- Top panel of a pool robot. It closes the opening over the controls and traps the push button from above.
- Datum: the shell's flat top seat, y toward the tail. The seat runs from y -52 to 136 and is 101 mm wide at y -22, 108 at y 52 and 97 at y 118.
- Shell opening: 52 x 103 mm, centred at y 19.
- Button: 27 x 19 mm at y -12, with a 30 x 22 mm flange below. Light window: 5 x 44 mm at y 34.
- Four pockets in the seat, about 7.8 mm wide and 7.5 deep, at (±39, -25) and (±20, 114), each with a 3.5 mm hole reached from below.
- Air must escape through the shell's holes at (±36, -37), (±45.5, -6), (±47, 41), (±45.5, 88), (±36, 119), (0, -45) and (0, 130).
- Sun, chlorinated water, knocks.
- 30,000 needed yearly.

This is a visible panel, so nothing should fasten it from above. I mould it in black, UV-stabilised ABS, because plain ABS turns brittle in the sun and would then crack when knocked. Four 6.2 mm bosses underneath drop into the shell's pockets. Screws come up from inside, and their 2.3 mm pilot holes stop 1.7 mm below the outer face.

The plate is 2.5 mm thick and lies 0.2 mm inside the seat's outline, with a bevelled edge. Around the controls it is dished 1.5 mm, and the underside drops 1 mm to keep 2 mm of material there. That lowered part sits inside the shell's opening.

The button's hole is 27.5 x 19.5 mm, so the button slides freely while its flange can't pass. The window's hole has only 0.1 mm of gap per side, since that piece doesn't move.

Ten 2.6 mm vents stand over the shell's air holes. A notch at each end leaves the remaining two clear. All features pull straight up or down, so the mould needs no slides.

CAD program (CadQuery, mm):

```python
"""Cover."""

import math
import cadquery as cq

DRAFT = 1
PANEL = [(0, -52), (14, -51.5), (27, -50), (38, -45.5), (46, -36.5), (50.5, -22), (52.5, -2), (53.5, 24), (54, 52), (53.5, 80), (52, 101), (48.5, 118), (40, 131), (21, 135.5), (0, 136)]
COVER_T, DISH_W, DISH_L, DISH_Y, DISH_Z = 2.5, 46, 97, 19, 1
BUTTON_Y = -12
BUTTON_W = 27
BUTTON_L = 19
WINDOW_Y = 34
WINDOW_W = 5
WINDOW_L = 44
VENTS = [(s * x, y) for x, y in ((36, -37), (45.5, -6), (47, 41), (45.5, 88), (36, 119)) for s in (1, -1)]
NOTCH_Y = (-42, 127)
COVER_BOSSES, COVER_BOSS_H = [(s * x, y) for x, y in ((39, -25), (20, 114)) for s in (1, -1)], 7.5
PILOT = 2.3
BOSS = 6.2


def tan(angle):
    return math.tan(math.radians(angle))


def peg(d, z0, z1, draft=DRAFT):
    """A boss or core pin: d across at z0, widening by its draft toward z1."""
    h = z1 - z0
    return cq.Solid.makeCone(d / 2, d / 2 + h * tan(draft), h, cq.Vector(0, 0, z0))


def pilot(d, mouth, floor):
    """A screw's cored hole, which has its size 4 mm behind the mouth."""
    return peg(d + 8 * tan(0.55), mouth, floor, -0.55)


def slab(w, l, r, z0, z1, draft=DRAFT):
    """A rib, pad or pocket: w by l with corners r at z0, widening by its draft toward z1."""
    more = (z1 - z0) * tan(draft)
    start = cq.Sketch().rect(w, l).vertices().fillet(r)
    end = cq.Sketch().rect(w + 2 * more, l + 2 * more).vertices().fillet(r + more)
    return (
        cq.Workplane("XY")
        .placeSketch(
            start.moved(cq.Location(cq.Vector(0, 0, z0))),
            end.moved(cq.Location(cq.Vector(0, 0, z1))),
        )
        .loft(ruled=True)
    )


def at(points, shape):
    return cq.Workplane("XY").pushPoints(points).eachpoint(lambda loc: shape.moved(loc))


def half_curve(ring):
    ways = [cq.Vector(ring[1].x, 0, 0), cq.Vector(-ring[-2].x, 0, 0)]
    return cq.Edge.makeSpline(ring, tangents=ways, parameters=list(range(len(ring))), scale=False)


def stations(outline):
    """Four points to each span of a half outline."""
    curve = half_curve([cq.Vector(x, y, 0) for x, y in outline])
    return [curve.positionAt(k / 4, mode="parameter") for k in range(4 * len(outline) - 3)]


def headings(ring):
    return [cq.Vector(1, 0, 0), *((b - a).normalized() for a, b in zip(ring, ring[2:])), cq.Vector(-1, 0, 0)]


def inset(ring, by, z):
    return [cq.Vector(p.x - t.y * by, p.y + t.x * by, z) for p, t in zip(ring, headings(ring))]


def skinned(rings):
    """A solid ruled from ring to ring, with a crease at each ring between."""
    curves = [half_curve(r) for r in rings]
    faces = [cq.Face.makeRuledSurface(a, b) for a, b in zip(curves, curves[1:])]
    ends = [cq.Face.makeFromWires(cq.Wire.assembleEdges([e, e.mirror("YZ")])) for e in (curves[0], curves[-1])]
    return cq.Solid.makeSolid(cq.Shell.makeShell(faces + [f.mirror("YZ") for f in faces] + ends))


panel = stations(PANEL)
edge = [inset(panel, 0.2, 0), inset(panel, 0.22, 1.2), inset(panel, 1.4, COVER_T)]
cover = (
    cq.Workplane(obj=skinned(edge))
    .union(slab(DISH_W + 4, DISH_L + 4, 6, -DISH_Z, 0, 3).translate((0, DISH_Y, 0)))
    .union(at(COVER_BOSSES, peg(BOSS, -COVER_BOSS_H, 0)))
    .cut(slab(DISH_W - 2, DISH_L - 2, 4, DISH_Z, COVER_T + 0.5, 30).translate((0, DISH_Y, 0)))
)

for y in NOTCH_Y:
    out = y + math.copysign(12, y)
    notch = cq.Workplane("XY").polyline([(-19, y), (-27, out), (27, out), (19, y)]).close().extrude(COVER_T)
    cover = cover.cut(notch)
cover = cover.cut(cq.Workplane("XY").pushPoints(VENTS).circle(1.3).extrude(COVER_T))

button = cq.Workplane("XY").box(BUTTON_W + 0.5, BUTTON_L + 0.5, 2 * DISH_Z).edges("|Z").fillet(4.25)
window = cq.Workplane("XY").box(WINDOW_W + 0.2, WINDOW_L + 0.2, 2 * DISH_Z).edges("|Z").fillet(1.6)
cover = (
    cover.cut(button.translate((0, BUTTON_Y, 0)))
    .cut(window.translate((0, WINDOW_Y, 0)))
    .cut(at(COVER_BOSSES, pilot(PILOT, -COVER_BOSS_H, 0.8)))
)

result = cover
```
